Liquid leaves a 2 L supply bottle through this tube, pushed up by air pressure to fill a burette.

- Datum: the bottle's inner floor, 129 mm across, with a 15 mm heel radius.
- Top: joined airtight into a 7 mm hole through a 2 mm wall of amber borosilicate glass, whose upper face is at 321 mm.
- Around it: a guard tube of 19 mm bore, ending 17 mm above the floor.
- Flow: 100 mL in about half a minute, with little loss of pressure.
- No more than 100 mL may stay out of reach in the bottle.
- Touches silver nitrate and iodine solutions, which must be kept from light.
- 2,000 a year.

The hole fixes the outside at 7 mm, which leaves the bore and the lower end to choose. A wall of 1.25 mm is sturdy enough to seal in the flame and gives a 4.5 mm bore. At 3.3 mL/s the liquid moves at 0.2 m/s and loses only about 0.1 kPa over the length.

The tube is 315 mm long, so it ends 6 mm above the floor. About 63 mL then stays behind. The ring-shaped gap under the bore, π × 4.5 × 6 = 85 mm², is five times the bore's own area and does not throttle it.

Amber borosilicate glass matches the wall it is sealed into, so the seal does not crack as it cools, and shields the solution. Nothing calls for a bend or a shaped end, so it is cut square from drawn tubing. The lower end stands 11 mm out of the guard tube, where a raw edge could cut a hand, so it is fire-polished; the program draws it square.

The part in OpenSCAD (millimetres):

```openscad
// Dip tube, drawn upward from its lower end, which is 6 mm above the bottle's inner floor.

$fn = 96;

THIN_D = 7;
THIN_WALL = 1.25;
THIN_R = THIN_D / 2;
BOTTLE_H = 260;
BOTTLE_FLOOR = 5;
SEAT_Z = BOTTLE_H - 1;
RING_SEAL_Z = 67;
DIP_CLEAR = 6;  // the dip tube runs on past its guard, to this height over the bottle's floor
DIP_L = SEAT_Z + RING_SEAL_Z - BOTTLE_FLOOR - DIP_CLEAR;

module tube() {
    linear_extrude(DIP_L)
        difference() {
            circle(THIN_R);
            circle(THIN_R - THIN_WALL);
        }
}

tube();
```
